A gloved thumb turns this part to set the jaws of a pipe wrench. It runs on a flat shank, 19 mm thick, whose two narrow edges carry a right-hand trapezoidal thread: 40 mm outside, 32 mm at the root, 7 mm pitch, 30° included, grooves 2.6 mm wide at the root. It sits in a gap 33 mm long, with a floor 30 mm from the shank's axis, in a head 36 mm thick. Nothing on the wrench may be thicker than 60 mm. Under load the shank pulls it against the gap's end with 20 kN, and it tilts with the shank by 2.5° each way. Mud gets everywhere. Quantity is 10,000 a year.

Thumb access sets the diameter. At 54 mm the nut stands 9 mm proud of each side of the head, clears the gap's floor by 3 mm and stays under 60 mm. Tilted 2.5°, a 30 mm length takes up 30 + 54 × sin 2.5° = 32.4 mm of the 33 mm gap, so I go no longer. That still gives four turns of thread.

The bore is 33 mm and the thread's root 40.5 mm, which leaves 0.25 mm over the shank's crests and about 0.5 mm of axial play, so dirt doesn't jam it. Only two edges of the shank bear on the thread, so the nut is 42CrMo4, hardened after machining.

Being round, it is turned from bar. A diamond knurl about 0.6 mm deep gives the glove its hold; the ends have 2 mm chamfers and the bore 1 mm. A smooth groove, 1 mm deep, runs round the middle.

The model, in build123d:

```python
"""Nut."""

import math
from build123d import *

PITCH = 7
THREAD_DEPTH = 4
THREAD_ANGLE = 30
GROOVE_W = 2.6  # at the root, in shank and nut
THREAD_FROM = -70
NUT_D, NUT_L, NUT_EDGE, NUT_GROOVE_R, NUT_GROOVE_DEPTH = 54, 30, 2, 2.5, 1
NUT_BORE, NUT_ROOT_D, NUT_MOUTH = 33, 40.5, 1
KNURL_STARTS, KNURL_PITCH, KNURL_DEPTH, KNURL_RUN = 40, 4, (0.65, 0.6), 36  # a diamond, rolled in by a right-hand and a left-hand wheel
KNURL_LEAD = KNURL_STARTS * KNURL_PITCH
ALONG_SHANK = Plane((0, 0, 0), x_dir=(0, 0, 1), z_dir=(1, 0, 0))


def thread_groove(root_d, depth, start, turns):
    """The turns of a trapezoidal groove that opens outward from its root, or inward if depth is negative."""
    mouth = GROOVE_W + 2 * abs(depth) * math.tan(math.radians(THREAD_ANGLE / 2))
    with BuildPart() as turn:
        with BuildLine():
            Helix(PITCH, PITCH, root_d / 2)
        with BuildSketch(Plane.XZ):
            Polygon(*[(root_d / 2 + r, w / 2) for r, w in ((0, -GROOVE_W), (depth, -mouth), (depth, mouth), (0, GROOVE_W))], align=None)
        sweep(is_frenet=True)
    return [ALONG_SHANK * Pos(Z=start + k * PITCH) * turn.part for k in range(turns)]


def knurl_grooves(depth, left):
    root = NUT_D / 2 - depth
    with BuildPart() as groove:
        with BuildLine():
            Helix(KNURL_LEAD, KNURL_RUN, root, lefthand=left)
        with BuildSketch(Plane.XZ):
            Polygon((root, 0), (root + 1, -1), (root + 1, 1), align=None)
        sweep(is_frenet=True)
    return [ALONG_SHANK * place * Pos(Z=-KNURL_RUN / 2) * groove.part for place in PolarLocations(0, KNURL_STARTS)]


with BuildPart() as nut:
    with BuildSketch() as section:
        with Locations((0, NUT_BORE / 2)):
            Rectangle(NUT_L, (NUT_D - NUT_BORE) / 2, align=(Align.CENTER, Align.MIN))
        chamfer(section.vertices().group_by(Axis.Y)[-1], NUT_EDGE)
        chamfer(section.vertices().group_by(Axis.Y)[0], NUT_MOUTH)
        with Locations((0, NUT_D / 2 + NUT_GROOVE_R - NUT_GROOVE_DEPTH)):
            Circle(NUT_GROOVE_R, mode=Mode.SUBTRACT)
    revolve(axis=Axis.X)
    for turn in thread_groove(NUT_ROOT_D, -THREAD_DEPTH - 0.5, THREAD_FROM % PITCH - 3.5 * PITCH, 7):
        add(turn, mode=Mode.SUBTRACT)
    for depth, left in zip(KNURL_DEPTH, (False, True)):
        add(knurl_grooves(depth, left), mode=Mode.SUBTRACT)

result = nut.part
```
